Changing the main filter of a clean bench starts with taking off a panel at the front of its head. One technician does this with hand tools. Heights run up the panel's plane from the ledge it stands on.

- The opening is 831 mm wide between the walls and runs from about 48 to 346 mm.
- M4 screws enter fixed nuts at ±130 and ±390 mm from the centre, at heights of 8 and 356 mm. The nuts sit in welded parts, so their positions vary a little.
- Two cable grommets, 21 mm across, are centred at 378 mm, to the right of the middle.
- Screw heads on the sliding glass pass 6.5 mm in front of the panel's seat.
- Two bought flush pulls need cut-outs of 84 x 30 mm.
- The space behind is under up to 50 Pa of suction, ahead of the filter, so small leaks do no harm.
- Mains wiring runs in that space, so the panel must be earthed. The parts that hold its nuts are.
- Output: 400 a year.

A flat plate is enough here. The suction pushes on it with only 50 Pa x 0.83 m x 0.365 m = 15 N, and eight screws hold it. Flat sheet also stays clear of the glass's screw heads, which pass 5.3 mm in front of its face. It is laser cut from 1.2 mm DC01 steel and powder coated. The seats of the screw heads are masked from the powder, so that the screws earth the panel.

At 828 mm wide it has 1.5 mm of play at each wall. The air that leaks in there still goes through the filter. Its height of 365 mm covers the opening with 19 mm of overlap at the top and ends 2.5 mm below the cable grommets.

The screw holes are 5.5 mm, which gives an M4 screw 0.75 mm of float all round to take up the variation in the welded parts.

The panel weighs about 2.8 kg. The pull cut-outs are 320 mm either side of the centre and 283 mm up. That is 100 mm above mid-height, so the panel hangs upright in the hands.

The model, in CadQuery:

```python
"""Service panel, in its place on the cabinet.

Heights here run from the foot of the leaning front, 547 mm below the ledge that the panel stands on.
"""

from math import cos, radians, sin
import cadquery as cq

T = 1.2
HALF, POST, DEPTH, BASE, LEAN = 495.5, 80, 725, 650, 6.5
INNER = HALF - POST
# the leaning front: x across, y up the posts, normal out of the cabinet
FACE = cq.Plane(
    origin=(0, -DEPTH, BASE),
    xDir=(1, 0, 0),
    normal=(0, -cos(radians(LEAN)), sin(radians(LEAN))),
)
PANEL_N = 24
PANEL_LOW = 547
PANEL_HIGH = 912
PULL = (84, 30)

PULLS = [(s * 320, 830) for s in (-1, 1)]
PANEL_TOP, PANEL_FOOT = ([(x, s) for x in (-390, -130, 130, 390)] for s in (PANEL_HIGH - 9, PANEL_LOW + 8))
FLOAT_M4 = 5.5

outline = (
    cq.Sketch()
    .push([(0, (PANEL_LOW + PANEL_HIGH) / 2)])
    .rect(2 * INNER - 3, PANEL_HIGH - PANEL_LOW)
    .reset()
    .push(PULLS)
    .rect(*PULL, mode="s")
    .reset()
    .vertices()
    .fillet(2)
    .reset()
    .push(PANEL_TOP + PANEL_FOOT)
    .circle(FLOAT_M4 / 2, mode="s")
    .reset()
)

panel = cq.Workplane(FACE).workplane(offset=-(PANEL_N + T)).placeSketch(outline).extrude(T)

result = panel
```
